The last wheel in a miniature gear train turns the output shaft, at up to 128 rpm, with 0.03 N m in normal use and 0.177 N m for a moment. Along the shaft from z = 0, it has room from -0.05 to 1.8 mm; its seat on the shaft is 2.21 mm round and 1.85 over a flat, runs from 0 to 1.45 and ends at a 3.6 mm collar 0.3 thick. It meshes at 3.7 mm centres with a steel pinion of 10 teeth, module 0.2, 20 degrees, shifted outward by 0.35 module and present from -0.2 to 2.0, and must turn 2.7 times slower; our finest hob is module 0.3, and we need 200,000 a year.

Slowing a 10-tooth pinion 2.7 times takes 27 teeth, shifted inward by 0.35 module to keep the centres. Module 0.2 is too fine for the hob, so the wheel is moulded from steel powder and hardened to 46 HRC.

The momentary torque puts 0.177/0.0027 = 66 N on the teeth. I want all the width the room allows, and 1.7 mm gives an estimated 720 MPa at the root. The seat is only 1.45 mm long, so a recess 3.7 mm across and 0.25 deep takes in part of the collar. About 0.55 mm of steel remains between it and the tooth roots.

The bore is a D, broached before hardening. Its 2.20 mm round grips the seat by 0.01 and keeps the wheel true. The flat drives with 0.03 of play, which makes room for 0.1 mm corner radii. Radii of 0.3 mm would be too much: the seat's sharp corners would dig 0.02 into the steel there, four times the grip on each side of the round. At 0.1 mm they meet only that grip, 0.005. A 0.1 mm lead-in faces the collar, where the shaft enters.

The model, in build123d:

```python
"""Output wheel."""

from math import acos, cos, degrees, pi, radians, sin, tan
from build123d import *

PLAY = 0.03  # running play, off the shaft
LEAD_IN = 0.1
FLOAT = 0.05  # end float of a gear
PLATE_T = 0.8
REAR_BAY, FRONT_BAY = 2.2, 4.4
MIDDLE_Z = PLATE_T + REAR_BAY
FRONT_Z = MIDDLE_Z + PLATE_T + FRONT_BAY
SLIP = 0.05  # play of pieces that are laid together by hand
PILOT_H = 0.3
PILOT_DEPTH = 0.2
FLANGE_T = 0.25
SEAT_D, SEAT_FLAT, SEAT_CORNER = 2.2, 1.85, 0.1  # the wheel's ground seat, whose flat drives
SHOULDER_D, SHOULDER_T = 3.6, 0.3  # a collar behind the bush stops the wheel and keeps the shaft in
MODULE = {1: 0.15, 2: 0.15, 3: 0.16, 4: 0.18, 5: 0.2}
PRESSURE_ANGLE, BACKLASH = 20, 0.015  # off each tooth
PINION_TEETH = {0: 12, 1: 10, 2: 10, 3: 13, 4: 10}
WHEEL_TEETH = {1: 26, 2: 33, 3: 36, 4: 28, 5: 27}
SHIFT = {1: 0.25, 2: 0.35, 3: 0.35, 4: 0.25, 5: 0.35}  # outward on a stage's pinion; its wheel takes what the centres leave
WHEEL_Z = {1: 0.95, 2: 2.25, 3: MIDDLE_Z + PLATE_T + PILOT_H + FLOAT - PILOT_DEPTH, 4: 4.85, 5: 6.15}
WHEEL_T = {1: 0.75, 2: 0.65, 3: 0.7, 4: 1.1, 5: 1.7}
PIN_R = 3.7
PITCH_SUM = {n: MODULE[n] * (PINION_TEETH[n - 1] + WHEEL_TEETH[n]) / 2 for n in MODULE}
CENTRES = {n: PITCH_SUM[n] if n < 3 else PIN_R for n in MODULE}


def polar(r, angle):
    return r * cos(radians(angle)), r * sin(radians(angle))


def gear_outline(module, teeth, shift, addendum):
    """A spur gear with a tooth on +x: involute flanks from the base circle, and fully rounded roots."""
    pitch, pressure, step = module * teeth / 2, radians(PRESSURE_ANGLE), 360 / teeth
    base, tip = pitch * cos(pressure), pitch + module * (addendum + shift)
    half = (module * (pi / 2 + 2 * shift * tan(pressure)) - BACKLASH) / (2 * pitch) + tan(pressure) - pressure
    flank = [(r, degrees(half - tan(a := acos(base / r)) + a)) for r in (base, base + 0.4 * (tip - base), tip)]
    foot, land = flank[0][1], flank[-1][1]
    with BuildLine() as tooth:
        ThreePointArc(*[polar(r, -a) for r, a in flank])
        Line(polar(tip, -land), polar(tip, land))
        ThreePointArc(*[polar(r, a) for r, a in reversed(flank)])
        TangentArc(polar(base, foot), polar(base, step - foot), tangent=polar(-1, foot))
    return Face(Wire([edge.rotate(Axis.Z, k * step) for k in range(teeth) for edge in tooth.edges()]))


def wheel_outline(n):
    return gear_outline(MODULE[n], WHEEL_TEETH[n], (CENTRES[n] - PITCH_SUM[n]) / MODULE[n] - SHIFT[n], 1)


SHANK_Z = FRONT_Z - FLANGE_T - FLOAT
SHOULDER_Z = SHANK_Z - SHOULDER_T
SEAT_L = SHOULDER_Z - WHEEL_Z[5]


def seat_hole():
    """The wheel's D bore. Its round grips the seat; its flat has play, which leaves room for corner radii of 0.1; at 0.3 the seat's corners would dig in."""
    with BuildSketch() as shape:
        Circle(SEAT_D / 2)
        with Locations((SEAT_FLAT - SEAT_D / 2 + PLAY, 0)):
            Rectangle(SEAT_D, SEAT_D, align=(Align.MIN, Align.CENTER), mode=Mode.SUBTRACT)
        fillet(shape.vertices().group_by(Axis.X)[-1], SEAT_CORNER)
    return shape.sketch


teeth, bore = wheel_outline(5), seat_hole()
with BuildPart() as wheel:
    extrude(teeth, WHEEL_T[5])
    extrude(bore, WHEEL_T[5], mode=Mode.SUBTRACT)
    with Locations((0, 0, WHEEL_T[5])):  # room for the shaft's collar
        Hole(SHOULDER_D / 2 + SLIP, WHEEL_T[5] - SEAT_L)
    chamfer(wheel.faces().filter_by(Plane.XY).sort_by(Axis.Z)[1].inner_wires()[0].edges(), LEAD_IN)

result = wheel.part
```
